Six seed tubes hang side by side under a drone, 250 mm apart, the outermost 625 mm from the middle. They swing up together about a shaft at their top. This part joins them 660 mm below that shaft, so they stay in line when one is knocked. Each tube has a plastic clip, 36 mm wide along the row, that pinches it; the clips can be made for any round size up to 12 mm, and must be able to slide along it when the row spacing is changed. A knock on an outer tube loads it sideways with about 30 N. The actuator that lifts the tubes has about 8 N m to spare, and mud and rain reach everything; 40 are needed a year.

Every gram here hangs 660 mm from the pivot, so I want a hollow rod. A tube of 10 × 1 mm in 6061-T6, 1,300 mm long, weighs 0.1 kg and asks 0.64 N m of the lift. A solid bar of the same diameter would ask 1.8 N m.

The worst bending comes when an outer tube is knocked and the next clip holds: 30 N × 250 mm = 7.5 N m. The section has 58 mm³, so the stress is 129 MPa, about half the alloy's yield.

The outer clips end 643 mm from the middle. The rod reaches 650 mm, which leaves 7 mm beyond them. A bought rubber plug shuts each end: left open, the bore could take in 65 g of water, or more of mud, and the lift would have to carry it. The plugs' caps are no wider than the rod, so the clips still pass over them.

It has no holes and no flats. The clips can then slide to any spacing, and nothing weakens the thin wall. It is sawn from drawn tube and anodised.

The part in build123d (millimetres):

```python
"""Tie rod."""

import math
from build123d import *

UP = (Align.CENTER, Align.CENTER, Align.MIN)
PITCH = {3: 0.5, 4: 0.7, 5: 0.8, 6: 1, 8: 1.25, 12: 1, 16: 1.5}
ROD_D = 10
ROD_L = 1300
THIN_WALL = 1


def tan(degrees):
    return math.tan(math.radians(degrees))


def peg(at, along, d, length, mode=Mode.ADD, draft=0):
    """A round boss or hole that starts at a point; with draft it narrows on its way."""
    with Locations(Plane(at, z_dir=along)):
        if draft:
            Cone(d / 2, d / 2 - length * tan(draft), length, align=UP, mode=mode)
        else:
            Cylinder(d / 2, length, align=UP, mode=mode)


def drill(bores):
    """Threads are plain at the major diameter; the tapping drill goes on below them."""
    for bore in bores:
        if bore.thread and bore.thread < bore.depth:
            peg(bore.at, bore.along, round(bore.d - PITCH[bore.d], 1), bore.depth, Mode.SUBTRACT)
        peg(bore.at, bore.along, bore.d, bore.thread or bore.depth, Mode.SUBTRACT)


d = ROD_D
wall = THIN_WALL
length = ROD_L
bores = ()

with BuildPart() as tube:
    with BuildSketch(Plane.YZ):
        Circle(d / 2)
        Circle(d / 2 - wall, mode=Mode.SUBTRACT)
    extrude(amount=length / 2, both=True)
    drill(bores)

result = tube.part
```
